The rover's instrument arm hangs under the body's front, and this post carries it. Datum: the post's upright axis, at the lower plate.

The lower plate holds the arm's base joint and lies 143 mm below the floor. Plate and floor each have four 5.5 mm holes, 22 mm across the rover by 14 mm fore and aft, centred on the axis; their M5 screws reach up to 8 mm in. In front, a 76 mm drum turns on an axis 58 mm forward and 6 mm to the side.

A cable junction with two M3 screws, 50 mm apart and one above the other, goes on the back, its middle 38 mm up. Its plugs must be within reach of a hand. The arm can bend or twist the post with 30 N m. Dust, no water. Two a year.

A solid bar is enough here: its ends take the M5 threads directly, and nothing needs welding or end plates. It is milled to 36 x 28 mm from 40 x 30 mm flat bar in 6061-T6, since 36 x 28 is no stock size. Its ends seat the floor and the plate, so they are faced square to 143 mm after sawing, and it is tapped in a jig. It weighs 0.39 kg; a tube would be lighter but would need a plug at each end.

The screws decide the section, not the bar. Bent fore and aft with 30 N m, each of the two loaded screws pulls with 30,000 / (2 x 14) = 1,070 N, while the bar sees only about 6 MPa. With 36 x 28 mm, every screw's centre stands 7 mm from the nearest faces. The 28 mm depth also leaves 6 mm to the turning drum in front.

The junction's two M3 threads are in the flat back, 13 and 63 mm up, where its plugs face away from the arm.

The model, in CadQuery:

```python
"""Arm post."""

import math
import cadquery as cq

PITCH = {2.5: 0.45, 3: 0.5, 4: 0.7, 5: 0.8, 6: 1.0}  # ISO coarse threads


def corners_of(x, y):
    return [(i * x, j * y) for i in (1, -1) for j in (1, -1)]


JUNCTION_PITCH = 50
FLOOR_Z = 345
ARM_BASE = (184, -215, 202)
ARM_POST = (36, 28)
ARM_POST_SCREWS = corners_of(11, 7)
ARM_JUNCTION_Z = 38


def tap(body, plane, spots, m, reach):
    """Blind threads for screws that reach so far in."""
    thread = math.ceil(2 * (reach + 1.5 * PITCH[m]) + 0.2) / 2
    return (
        body.copyWorkplane(cq.Workplane(plane))
        .pushPoints(spots)
        .hole(m, thread)
        .pushPoints(spots)
        .hole(m - PITCH[m], thread + 2 * PITCH[m])
    )


def pair(pitch):
    return [(pitch / 2, 0), (-pitch / 2, 0)]


def post_junction():
    """Upright on the post's back, where a hand reaches its plugs from below and from the side."""
    return cq.Plane((0, ARM_POST[1] / 2, ARM_JUNCTION_Z), xDir=(0, 0, 1), normal=(0, 1, 0))


height = FLOOR_Z - ARM_BASE[2]
bottom = cq.Plane((0, 0, 0), xDir=(1, 0, 0), normal=(0, 0, -1))
top = cq.Plane((0, 0, height), xDir=(1, 0, 0), normal=(0, 0, 1))

pillar = cq.Workplane("XY").box(*ARM_POST, height, centered=(True, True, False))
pillar = tap(pillar, bottom, ARM_POST_SCREWS, 5, 8)
pillar = tap(pillar, top, ARM_POST_SCREWS, 5, 8)
pillar = tap(pillar, post_junction(), pair(JUNCTION_PITCH), 3, 5)

result = pillar
```
